Before a data jack is closed, the fitter lays eight wires in this loose piece, which then carries them all onto the jack's blades. Measure from its back and its middle. Fully home, it straddles two rows of towers, 3.9 to 7.4 mm out on both sides, with tips 2.9 mm from the back. Each row has four wire gaps, 1.4 mm wide, at 2.15 and 4.85 mm to either side of the middle, and in each gap a blade 0.35 mm thick, 5.6 mm out, with its tip 3.8 mm from the back. One tower corner is cut back to 4.55 mm. A ledge outside the towers lies 7.7 mm from the back, and stops short of one end. The closed covers leave 18.9 x 14.2 mm. Wires measure 0.75 to 1.15 mm over their insulation and need up to 22.5 N each, 180 N for all eight; the cable, up to 7 mm, comes through the back. It must not go on reversed. V-0, 1,000,000 a year.

Each wire has to span its blade while it is pushed, so I hold it at two points: in a notch of an inner wall and in one of an outer wall, on either side of the tower. The outer notches are 0.9 mm wide behind a 0.6 mm neck between round beads, so even a 0.75 mm wire snaps in and stays.

Between the walls, pushers 1.15 mm thick enter the 1.4 mm gaps and bear on the wire on both sides of the blade, which passes through a 0.8 mm slit. They stand 4.8 mm from the back, so the wire ends well below the blade's tip.

An 8.8 mm hole admits the cable. A bridge across it stops the jacket and parts the pairs. One corner has a key, 6.4 mm high. Reversed, it lands on a tower 3.5 mm early, before any wire is cut.

It is moulded in V-0 polycarbonate, 17.5 x 13.8 mm, with two slides for the beaded posts.

CAD program (FreeCAD, mm):

```python
"""Lacing cap."""

import math

import FreeCAD as App
import Part
from FreeCAD import Vector

DRAFT = 0.6
WIRES_X, ROW_Z = (-4.85, -2.15, 2.15, 4.85), 5.6
CAP_L = 17.5
CAP_W = 13.8
CAP_FLOOR = 1.3
OUTER_X, INNER_X, INNER_T = 7.55, 2.4, 1.3
OUTER_POSTS, INNER_POSTS, POST_R = (7.6, 7.6, 7.6, 7.6, 8.4), (6.3, 6.5, 6.8, 7.4, 7.4), 0.75
GRIP_Z, PUSHER_H, PUSHER_T, SLIT_W = 4.6, 4.8, 1.15, 0.8
OUTER_GRIP, INNER_GRIP, NECK_W, NECK_Z, NECK_R = 0.9, 0.7, 0.6, 6.1, 0.5  # for wire of 0.75 to 1.15 over its insulation
KEY_W, KEY_T, KEY_TOP = 1.1, 0.6, 6.4
BRIDGE_Z, BRIDGE_T, BOSS_D, BOSS_TOP, HOLE_D = 2.2, 1.3, 2.2, 7.0, 8.8


def pad(z, x0, x1, y0, y1, depth):
    """Extrudes a rectangle upwards from height z, with draft."""
    d = depth * math.tan(math.radians(DRAFT))
    # A wedge narrows along Y, so it is turned upright
    wedge = Part.makeWedge(x0, z, -y1, -y1 + d, x0 + d, x1, z + depth, -y0, -y0 - d, x1 - d)
    return wedge.rotated(Vector(0, 0, 0), Vector(1, 0, 0), 90)


def cap_wall(x0, x1, heights, grip, barbed=False):
    """A wall of five round-topped posts, with a notch that grips a wire between each two."""
    ends = [-CAP_W / 2, *(y + side * grip / 2 for y in WIRES_X for side in (-1, 1)), CAP_W / 2]
    outline = [(CAP_W / 2, CAP_FLOOR), (-CAP_W / 2, CAP_FLOOR)]
    for a, b, height in zip(ends[::2], ends[1::2], heights):
        outline += [(a, GRIP_Z), (a, height), (b, height), (b, GRIP_Z)]
    wire = Part.makePolygon([Vector(0, y, z) for y, z in outline + outline[:1]])
    posts = Part.Face(wire).extrude(Vector(CAP_L, 0, 0))
    corners = [e for e in posts.Edges if e.BoundBox.XLength > CAP_L / 2 and e.CenterOfMass.z > PUSHER_H]
    posts = posts.makeFillet(POST_R, corners)
    if barbed:  # the wire snaps in behind two beads
        beads = [(y + side * (NECK_W / 2 + NECK_R), NECK_Z) for y in WIRES_X for side in (-1, 1)]
        posts = posts.multiFuse(
            [Part.makeCylinder(NECK_R, CAP_L, Vector(0, y, z), Vector(1, 0, 0)) for y, z in beads]
        )
    return pad(CAP_FLOOR, x0, x1, -CAP_W / 2, CAP_W / 2, max(heights)).common(posts)


# One half of the cap, with its two walls
flat = CAP_L / 2 - CAP_FLOOR
p0 = Vector(0, -CAP_W / 2, 0)
p1 = Vector(flat, -CAP_W / 2, 0)
p2 = Vector(CAP_L / 2, -CAP_W / 2, CAP_FLOOR)
p3 = Vector(0, -CAP_W / 2, CAP_FLOOR)
bend = CAP_FLOOR * math.sqrt(0.5)
middle = Vector(flat + bend, -CAP_W / 2, CAP_FLOOR - bend)
profile = Part.Wire(
    [
        Part.LineSegment(p0, p1).toShape(),
        Part.Arc(p1, middle, p2).toShape(),
        Part.LineSegment(p2, p3).toShape(),
        Part.LineSegment(p3, p0).toShape(),
    ]
)
floor = Part.Face(profile).extrude(Vector(0, CAP_W, 0))
half = floor.fuse(cap_wall(OUTER_X, CAP_L / 2, OUTER_POSTS, OUTER_GRIP, barbed=True))
half = half.fuse(cap_wall(INNER_X, INNER_X + INNER_T, INNER_POSTS, INNER_GRIP)).removeSplitter()
# Pushers, which press each wire down on both sides of its blade
for y in WIRES_X:
    for x0, x1 in ((INNER_X + 0.5, ROW_Z - SLIT_W / 2), (ROW_Z + SLIT_W / 2, OUTER_X + 0.5)):
        half = half.fuse(pad(CAP_FLOOR, x0, x1, y - PUSHER_T / 2, y + PUSHER_T / 2, PUSHER_H - CAP_FLOOR))
half = half.removeSplitter()
cap = half.fuse(half.mirror(Vector(0, 0, 0), Vector(1, 0, 0))).removeSplitter()
# Key, which passes one corner of the towers only
cap = cap.fuse(
    pad(CAP_FLOOR, -INNER_X - INNER_T - KEY_T, -INNER_X - 0.5, CAP_W / 2 - KEY_W, CAP_W / 2, KEY_TOP - CAP_FLOOR)
).removeSplitter()
# Hole for the cable, and the bridge that stops its jacket and parts the pairs
cap = cap.cut(Part.makeCylinder(HOLE_D / 2, BRIDGE_Z))
cap = cap.fuse(
    pad(BRIDGE_Z, -INNER_X - 0.5, INNER_X + 0.5, -BRIDGE_T / 2, BRIDGE_T / 2, INNER_POSTS[2] - BRIDGE_Z)
).removeSplitter()
boss_h = BOSS_TOP - BRIDGE_Z
boss = Part.makeCone(
    BOSS_D / 2, BOSS_D / 2 - boss_h * math.tan(math.radians(DRAFT)), boss_h, Vector(0, 0, BRIDGE_Z)
)

result = cap.fuse(boss).removeSplitter()
Part.show(result)
```
